A travelling bridge runs along two low walls, and each wall's top beam stands on seven posts, 896 mm apart, above a base beam 177.8 mm wide. The gap between the beams is 684.3 mm, the inner faces of post and beams must be flush for a sheet liner, and at worst one post takes 15 kN downwards and 6.7 kN sideways, acting 930 mm above its foot. From the centre of each side face, sheet panels need M6 threads 180 mm below on the inside and 180 mm above and below on the outside, at 0 mm across where a panel passes and ±45 mm where two panels meet; 280 posts a year.

Sideways stiffness matters most, since the rails sit on top. I use 177.8 x 203.2 mm S235 tube with a 12.7 mm wall, the narrower side across the wall so that it matches the base beam. The sideways load gives 6.2 kN m at the foot, or 14 MPa on 446 cm³. The downward load adds less than 2 MPa of direct compression.

The post is a square saw cut, 684.3 mm long, and the wall is thick enough to tap M6 directly.

The square cut doesn't meet the beams all round. Their corners are rounded to 25.4 mm, and both side walls at the foot, and the inner one at the top, stand over such a corner. The gap grows from 3.4 mm at the wall's inside to 25.4 mm at its outer face, too wide for a fillet weld, yet the 14 MPa counts on these walls. These three seams are therefore groove welds, filled through the full 12.7 mm and dressed flush on the liner's side; the other seams are fillets. The beam's round corner forms one flank of the groove and the 3.4 mm is its root gap, so the saw cut needs no bevel. The groove's section is about 125 mm², which takes several runs. The model shows the post as sawn, without weld metal.

Both side faces get the same six holes: three across, at two heights. One pattern then serves a panel's middle and a panel joint, inside and outside. Most of the threads stay empty, but 280 posts need only one drill jig and can't be fitted the wrong way round.

The part in build123d (millimetres):

```python
"""Wall post."""

from build123d import *

SIDES = (1, -1)


def row(count, pitch, middle=0):
    """Evenly spaced stations about a middle."""
    return [middle + (k - (count - 1) / 2) * pitch for k in range(count)]


TUBE_WALL = 12.7  # main structural tubes
WALL_TOP = 1078
TOP_BEAM, BASE_BEAM, POST = (304.8, 203.2), (177.8, 152.4), (177.8, 203.2)
BASE_Z = 38.1
POST_L = WALL_TOP - TOP_BEAM[1] - BASE_Z - BASE_BEAM[1]
PANEL_INSET = 45
POST_SCREWS = row(2, 360)


def facing(point, out):
    """A place at a point, with its z along `out`."""
    return Plane(origin=point, z_dir=out).location


def holes(diameter, points, out, depth):
    """Holes from points on a face whose normal is `out`."""
    with Locations(*[facing(p, out) for p in points]):
        Cylinder(diameter / 2, depth, align=(Align.CENTER, Align.CENTER, Align.MAX), mode=Mode.SUBTRACT)


def box_section(size, wall, plane):
    """A hollow section with corners of twice its wall."""
    with BuildSketch(plane) as sketch:
        RectangleRounded(*size, 2 * wall)
        RectangleRounded(size[0] - 2 * wall, size[1] - 2 * wall, wall, mode=Mode.SUBTRACT)
    return sketch.sketch


# Groove welds fill the gaps between its side walls and the beams' round corners; the beads are left out
with BuildPart() as post:
    extrude(box_section(POST, TUBE_WALL, Plane.XY), POST_L / 2, both=True)
    for s in SIDES:
        holes(6, [(s * POST[0] / 2, y, z) for y in row(3, PANEL_INSET) for z in POST_SCREWS], (s, 0, 0), TUBE_WALL)

result = post.part
```
